At each corner of a racing quadcopter I want one part that shields the motor and serves as a landing foot. The datum is the motor's axis at the arm's underside, with x outward along the craft's diagonal and z up.

The arm is 3 mm thick and ends in a 14.6 mm radius. The motor on it is 27.2 mm across. Its M3 threads at (0, ±9.5), 3 mm deep, are yours. Screws at (±8, 0) already clamp it, with heads 5.7 mm across and 1.65 mm high under the arm. Leads come in from the inner side. The propeller's lowest point is z = 17.6, and the floor is at z = -24. Toward the craft's front and side, stay within 25 mm of the axis.

In a 1 m fall one corner may take all 5.4 J, from -10 to 40 °C. We need 40,000 a year.

Forty thousand a year and a part that must bend without breaking point to moulded nylon. I use unfilled PA6, since glass would make it brittle in a fall.

The wall wraps only the outer side of the motor and leaves the inner side open for the leads. It stands 12.5 mm high, 5 mm below the propeller. Its bore is 14.9 mm in radius and slips over the arm's end with 0.3 mm to spare.

The floor is about 2 mm thick. Two countersunk M3 screws go through it and the arm into the motor, while 6.2 mm holes let the clamping heads through. The motor therefore stays tight even if the nylon creeps.

Below, two looped legs reach the ground. Their struts are about 2 mm thick, so they flex where a solid block would pass the blow to the arm. The outer leg runs on up the wall as a rib. Two slides form the loops' opening. They also lie under the two countersinks and would catch in them, so these are cut after moulding. The fall itself has to be tested.

The part in CadQuery (millimetres):

```python
"""Motor guard."""

import cadquery as cq
from math import radians, tan

M3_CLEAR = 3.3
M3_SINK = 5.5
M3_HEAD_ROOM = 6.2
DRAFT = 0.7  # degrees, on moulded walls
SIDES = (-1, 1)
CLAMP_HOLES, GUARD_HOLES = [(s * 8, 0) for s in SIDES], [(0, s * 9.5) for s in SIDES]
GUARD_R, GUARD_BORE_R, GUARD_FLAT, GUARD_END, GUARD_H = 16.8, 14.9, 16.5, 6.5, 12.5
GUARD_FLOOR_R, GUARD_FLOOR_T, GUARD_SKIRT, GUARD_CHAMFER = 15.3, 2, 2.2, 1.4
SKID_W, SKID_SHIFT, SKID_RIB_H = 6.3, 0.8, 7
SKID_LEG = [(16.5, 0), (14.5, -11.5), (10.7, -19.3)]  # outer edge, as an arc; heights from the guard's floor
SKID_FOOT = (4.4, 7.4)
SKID_CROTCH = (2.6, -8)
SKID_LEG_INSIDE = [(14.1, -2.1), (12.2, -11.5), (8.3, -17.9)]
SKID_WINDOW_TIP, SKID_BRIDGE = ((7, -18.4), (5.9, -17.4)), (4.2, -6.5)
GROOVE_R, GROOVE_DEPTH, GROOVE_PITCH, HEEL_GROOVE_L, TOE_GROOVE_L = 0.55, 0.35, 1.6, 15.5, 7.2
PLATE_Z = 24


def flip(point):
    return (-point[0], point[1])


def mirrored(half):
    """A whole outline from its half at +x."""
    return half + [flip(p) for p in reversed(half)]


def lean(height, angle=DRAFT):
    return height * tan(radians(angle))


def skid_window():
    """The opening in the skid, from one side in to its middle; its draft runs on under the floor."""
    (tip, turn), reach = SKID_WINDOW_TIP, 2 * GUARD_R
    top, middle, low = SKID_LEG_INSIDE
    return (
        cq.Workplane("XZ", origin=(SKID_SHIFT, reach, 0))
        .moveTo(*flip(top))
        .lineTo(*top)
        .threePointArc(middle, low)
        .threePointArc(tip, turn)
        .lineTo(*SKID_BRIDGE)
        .lineTo(*flip(SKID_BRIDGE))
        .lineTo(*flip(turn))
        .threePointArc(flip(tip), flip(low))
        .threePointArc(flip(middle), flip(top))
        .close()
        .offset2D(lean(reach), "intersection")
        .extrude(reach, taper=DRAFT)
    )


def skid():
    """Two legs that meet in a bridge; three grooves run inside each leg and over each toe."""
    toe, heel = (SKID_FOOT[1], -PLATE_Z), (SKID_FOOT[0], -PLATE_Z)
    leg = (
        cq.Workplane("XZ")
        .moveTo(*SKID_LEG[0])
        .threePointArc(SKID_LEG[1], SKID_LEG[2])
        .lineTo(*toe)
        .lineTo(*heel)
        .lineTo(*SKID_CROTCH)
        .lineTo(0, SKID_CROTCH[1])
        .lineTo(0, 0)
        .close()
        .extrude(SKID_W, both=True)
    )
    leg = leg.intersect(
        cq.Workplane("YZ")
        .polyline(mirrored([(SKID_W / 2 - lean(PLATE_Z), -PLATE_Z), (SKID_W / 2, 0)]))
        .close()
        .extrude(GUARD_R)
    )
    for (x0, z0), (x1, z1), side, long in ((heel, SKID_CROTCH, -1, HEEL_GROOVE_L), (toe, SKID_LEG[2], 1, TOE_GROOVE_L)):
        along = cq.Plane(origin=(x0, 0, z0), xDir=(z1 - z0, 0, x0 - x1), normal=(x1 - x0, 0, z1 - z0))
        leg = leg.cut(
            cq.Workplane(along)
            .workplane(offset=-1)
            .pushPoints([(side * (GROOVE_R - GROOVE_DEPTH), i * GROOVE_PITCH) for i in (-1, 0, 1)])
            .circle(GROOVE_R)
            .extrude(long + 1)
        )
    return leg.mirror("YZ", union=True)


def guard_profile(near, far):
    """The wall's outside in section: chamfered at the floor, rounded at the top."""
    ends = [(near, -GUARD_SKIRT), (far - GUARD_CHAMFER, -GUARD_SKIRT), (far, 0), (far - lean(GUARD_H), GUARD_H)]
    ends += [(near + lean(GUARD_H), GUARD_H), (near, 0)] if near else [(0, GUARD_H)]
    profile = cq.Sketch().polygon(ends + ends[:1])
    profile = profile.vertices(cq.selectors.NearestToPointSelector((far, GUARD_H, 0))).fillet(0.6).reset()
    if near:
        profile = profile.vertices(cq.selectors.NearestToPointSelector((near, GUARD_H, 0))).fillet(2).reset()
    return profile


countersunk = True

guard = cq.Workplane("XZ").placeSketch(guard_profile(0, GUARD_R)).revolve(360, (0, 0, 0), (0, 1, 0))
for s in SIDES:  # the wall is round at the corner, and runs on flat toward front and side
    guard = guard.union(
        cq.Workplane("XY")
        .box(GUARD_R, GUARD_END, 3 * GUARD_H)
        .translate((GUARD_R / 2, s * GUARD_END / 2, 0))
        .rotate((0, 0, 0), (0, 0, 1), s * 45)
    )
for s in SIDES:
    guard = guard.intersect(
        cq.Workplane(cq.Plane(origin=(0, 0, 0), xDir=(1, s, 0), normal=(s, -1, 0)))
        .placeSketch(guard_profile(-GUARD_END, GUARD_FLAT))
        .extrude(2 * GUARD_R, both=True)
    )

# the outer leg runs on up the wall
rib_plane = cq.Plane(origin=(SKID_SHIFT + SKID_LEG[0][0], 0, 0), xDir=(0, 1, 0), normal=(1, 0, lean(1)))
rib_outline = mirrored([(SKID_W / 2, 0), (SKID_W / 2 - lean(SKID_RIB_H), SKID_RIB_H)])
rib = cq.Sketch().polygon(rib_outline + rib_outline[:1]).vertices(">Y").fillet(2.6).reset()
rib_face = rib.faces().val().moved(rib_plane.location)
guard = guard.union(cq.Workplane(obj=cq.Solid.extrudeLinear(rib_face, cq.Vector(-2, 0, 0))))

guard = guard.cut(cq.Workplane(obj=cq.Solid.makeCone(GUARD_BORE_R, GUARD_BORE_R + lean(GUARD_H), GUARD_H)))
guard = guard.union(
    cq.Workplane(obj=cq.Solid.makeCone(GUARD_FLOOR_R - 0.4, GUARD_FLOOR_R, GUARD_SKIRT, cq.Vector(0, 0, -GUARD_SKIRT)))
)
guard = guard.union(skid().translate((SKID_SHIFT, 0, 0)))
window = skid_window()
guard = guard.cut(window).cut(window.mirror("XZ"))

for holes, d in ((CLAMP_HOLES, M3_HEAD_ROOM), (GUARD_HOLES, M3_CLEAR)):
    guard = guard.cut(cq.Workplane("XY").pushPoints(holes).circle(d / 2).extrude(-GUARD_SKIRT))
if countersunk:
    for x, y in GUARD_HOLES:
        sink = cq.Solid.makeCone(M3_SINK / 2, 0, M3_SINK / 2, cq.Vector(x, y, -GUARD_FLOOR_T))
        guard = guard.cut(cq.Workplane(obj=sink))
    # room for the heads below the sloping underside
    guard = guard.cut(
        cq.Workplane("XY", origin=(0, 0, -GUARD_FLOOR_T))
        .pushPoints(GUARD_HOLES)
        .circle(M3_SINK / 2)
        .extrude(-GUARD_FLOOR_T)
    )

result = guard
```
